This gear turns a micro servo's horn with up to 0.167 N m, driven from 6 mm away by 8 teeth of module 0.4, 25°, with a profile shift of +0.25 module and 4.15 mm over the tips. Heights are from its underside. The driver's teeth end at 3.7 mm; a 4.2 mm bore in the cover guides the gear from 4.2 to 5.6 mm. The horn has a 15-tooth bore, 4 mm over the teeth, from 6.3 to 8.3 mm, and a 1.7 x 5 mm screw whose head seats at 9.1 mm. Below, a 1.3 mm sensor shaft enters to 2.7 mm, with a flat 0.35 mm off its axis from 1.4 mm up; the gear must go on and off it by hand. The shaft is also this gear's lower guide; another gear of the train spins on it, ends 0.03 mm under this one and takes the push on the horn. Two 22° ribs at ±59° from the driver, from 3.75 mm up and 2.7 mm radius out, must stop it at ±95°; the ceiling there is at 4.2 mm, hollowed to 4.75 mm near the bore. Yearly need: 100,000.

Wheel, bearing, spline and stop are one moulding, so the torque crosses no joint before the horn. The 22 teeth, with 3.6 mm of face, carry 38 N at stall, about 66 MPa at the root. That calls for glass-filled nylon.

The journal is 4.1 mm, for 0.1 mm of play. A 30° lug opposite the driver meets the ribs at 95° each way, and its inner part rises into the hollow to gain contact height.

The sensor's flat passes on only friction, from the wiper and from the gear that spins on the shaft, so a light fit is enough: two crush ribs, each 0.04 mm tight, press flat against flat. The screw's pilot is 1.45 mm wide and ends 0.7 mm above the shaft's bore. A ring cored 2.2 mm deep from below evens out the thick hub, which would otherwise sink and pull the teeth out of round.

CAD program (build123d, mm):

```python
"""Output gear, with its underside at Z = 0 and the driver toward +X. The named heights (_Z) count from the servo's underside, 18.2 lower."""

from math import acos, cos, degrees, hypot, pi, radians, sin, sqrt, tan
from build123d import *

WALL = 0.6
DRAFT = 0.5
SLIP = 0.05  # overshoot of the cut that bevels the spline's end
LEAD_IN = 0.2
STAGES = [(0.2, 25, 0.12, (7, 0.45, 1.06, 1.9), (46, -0.45, 8.62, 9.46)),
          (0.25, 25, 0.1, (11, 0.3, 2.38, 3.38), (38, -0.78, 8.52, 9.5)),
          (0.35, 20, 0.06, (8, 0.5, 2.33, 3.78), (26, -0.35, 8.08, 9.49)),
          (0.4, 25, 0.06, (8, 0.25, 2.5, 4.15), (22, -0.25, 7.7, 9.34))]
WHEELS = [stage[4] for stage in STAGES]
ROOT_ROUND = 0.3  # in modules
TURRET_Z = 23
CEILING_Z = TURRET_Z - WALL
RIB_R = 2.7
VAULT_R, VAULT_Z = (3.3, 4.35), 22.95  # the crown is hollowed round the bearing, and the stop runs in there
WHEEL_Z = [(13.75, 14.5), (14.7, 15.7), (15.9, 18), (18.2, 21.8)]
END_PLAY = 0.1
SOCKET_PLAY = 0.02
COLLAR_D, JOURNAL_D, JOURNAL_Z = 5, 4.1, 24.3
CORING_D, CORING_HUB_D, CORING_DEPTH = 5.6, 3.2, 2.2
GATE_R, GATE_SINK_D, GATE_SINK = 3.2, 0.9, 0.3  # three gate marks lie sunk in each wheel's underside
STOP_ANGLE, STOP_R = 30, WHEELS[3][3] / 2
CRUSH, CRUSH_R, CRUSH_ANGLE, SHAFT_END_ROOM = 0.04, 0.1, 135, 0.2
SPLINE_TEETH = 15
SPLINE_D = 4
SPLINE_ROOT_D = 3.5
SPLINE_Z = 26.5
HORN_ANGLE = 43
ARM_Z = 26.35
ARM_T = 1.2
HEAD_SEAT_DEPTH = 0.25
HEAD_SEAT_Z = ARM_Z + ARM_T - HEAD_SEAT_DEPTH
HORN_SCREW = (1.7, 5, 3, 1.1)
FILLED_PILOT = 0.85
TIP_ROOM = 0.5
POT_SHAFT_D = 1.3
POT_FLAT = 1
POT_FLAT_Z, POT_TIP_Z = 19.6, 20.9


def polar(r, angle):
    return r * cos(radians(angle)), r * sin(radians(angle))


def level(z, x=0):
    return Plane.XY.shift_origin((x, 0, 0)).offset(z)


def involute_gear(module, pressure_angle, backlash, teeth, shift, root_d, tip_d, first_tooth):
    """Spur teeth with round roots, each thinned by half the backlash, with the first one at the given angle."""
    alpha = radians(pressure_angle)
    base, root, tip = module * teeth / 2 * cos(alpha), root_d / 2, tip_d / 2
    foot = max(base, root + ROOT_ROUND * module)

    def half(r):
        roll = acos(min(base / r, 1))
        return degrees((pi / 2 + 2 * shift * tan(alpha) - backlash / 2) / teeth + tan(alpha) - alpha - tan(roll) + roll)

    start, end = (sqrt(r * r - base * base) for r in (foot, tip))
    flank, step = [hypot(base, start + (end - start) * part) for part in (0, 0.35, 0.6, 0.8, 1)], 360 / teeth
    edges = []
    for a in (first_tooth + k * step for k in range(teeth)):
        edges += [Edge.make_spline([Vector(polar(r, a - half(r))) for r in flank]),
                  Edge.make_three_point_arc(polar(tip, a - half(tip)), polar(tip, a), polar(tip, a + half(tip))),
                  Edge.make_spline([Vector(polar(r, a + half(r))) for r in flank[::-1]]),
                  Edge.make_three_point_arc(polar(foot, a + half(foot)), polar(root, a + step / 2), polar(foot, a + step - half(foot)))]
    with BuildSketch() as gear:
        make_face(edges)
    return gear.sketch


def wheel_teeth(stage, toward):
    """A gap points toward the pinion."""
    return involute_gear(*STAGES[stage][:3], *WHEELS[stage], toward + 180 / WHEELS[stage][0])


def spline_teeth(grow=0):
    step = 360 / SPLINE_TEETH
    tooth = [(SPLINE_ROOT_D, -0.42), (SPLINE_D, -0.14), (SPLINE_D, 0.14), (SPLINE_ROOT_D, 0.42)]
    with BuildSketch() as spline:
        Polygon(*(polar(d / 2 + grow, (k + part) * step) for k in range(SPLINE_TEETH) for d, part in tooth), align=None)
    return spline.sketch


def flatted(d, flat_x):
    """The section of a shaft with one flat, or of the bore that takes it."""
    with BuildSketch() as shaft:
        Circle(d / 2)
        with Locations((flat_x, 0)):
            Rectangle(d, 2 * d, align=(Align.MIN, Align.CENTER), mode=Mode.SUBTRACT)
    return shaft.sketch


def rims(part, z, d):
    """The circular edges of diameter d at height z."""
    return [e for e in part.edges().filter_by(GeomType.CIRCLE) if abs(e.center().Z - z) < 1e-4 and abs(2 * e.radius - d) < 1e-3]


UP = (Align.CENTER, Align.CENTER, Align.MIN)
DOWN = (Align.CENTER, Align.CENTER, Align.MAX)
GATES = [polar(GATE_R, 60 + 120 * k) for k in range(3)]
POT_FLAT_X = POT_FLAT - POT_SHAFT_D / 2

low, high = WHEEL_Z[3]
collar, vault = CEILING_Z - END_PLAY - low, VAULT_Z - END_PLAY - low
with BuildPart() as gear:
    Cylinder(COLLAR_D / 2, collar, align=UP)
    Cylinder(JOURNAL_D / 2, JOURNAL_Z - low, align=UP)
    chamfer(rims(gear, JOURNAL_Z - low, JOURNAL_D), (JOURNAL_D - SPLINE_D) / 4)
    with BuildSketch(level(JOURNAL_Z - low)):
        add(spline_teeth(), rotation=HORN_ANGLE)
    extrude(amount=SPLINE_Z - JOURNAL_Z)
    with BuildSketch(Plane.XZ), Locations((SPLINE_D / 2, SPLINE_Z - low)):
        Polygon((-2 * LEAD_IN, SLIP), (SLIP, -2 * LEAD_IN), (SLIP, SLIP), align=None)
    revolve(axis=Axis.Z, mode=Mode.SUBTRACT)
    extrude(wheel_teeth(3, 0), amount=high - low)
    with BuildSketch(Plane.XZ.rotated((0, 0, 180 - STOP_ANGLE / 2))):
        Polygon((JOURNAL_D / 2, 0), (STOP_R, 0), (STOP_R, collar - END_PLAY), (VAULT_R[1], collar), (VAULT_R[0], vault),
                (RIB_R + END_PLAY, vault), (RIB_R + END_PLAY, collar), (JOURNAL_D / 2, collar), align=None)
    revolve(axis=Axis.Z, revolution_arc=STOP_ANGLE)
    with BuildSketch():
        Circle(CORING_D / 2)
        Circle(CORING_HUB_D / 2, mode=Mode.SUBTRACT)
    extrude(amount=CORING_DEPTH, taper=2, mode=Mode.SUBTRACT)
    with Locations(*GATES):
        Cylinder(GATE_SINK_D / 2, GATE_SINK, align=UP, mode=Mode.SUBTRACT)
    Cylinder((POT_SHAFT_D + SOCKET_PLAY) / 2, POT_FLAT_Z + SHAFT_END_ROOM - low, align=UP, mode=Mode.SUBTRACT)
    with BuildSketch():
        add(flatted(POT_SHAFT_D + SOCKET_PLAY, POT_FLAT_X))
        with Locations(*(polar(POT_SHAFT_D / 2 - CRUSH + CRUSH_R, side * CRUSH_ANGLE) for side in (-1, 1))):
            Circle(CRUSH_R, mode=Mode.SUBTRACT)
    extrude(amount=POT_TIP_Z + SHAFT_END_ROOM - low, mode=Mode.SUBTRACT)
    pilot, depth = FILLED_PILOT * HORN_SCREW[0] / 2, SPLINE_Z - HEAD_SEAT_Z + HORN_SCREW[1] + TIP_ROOM
    with Locations((0, 0, SPLINE_Z - low)):
        Cone(pilot - depth * tan(radians(DRAFT)), pilot, depth, align=DOWN, mode=Mode.SUBTRACT)
    chamfer(rims(gear, SPLINE_Z - low, 2 * pilot) + rims(gear, 0, POT_SHAFT_D + SOCKET_PLAY), LEAD_IN)

result = gear.part
```
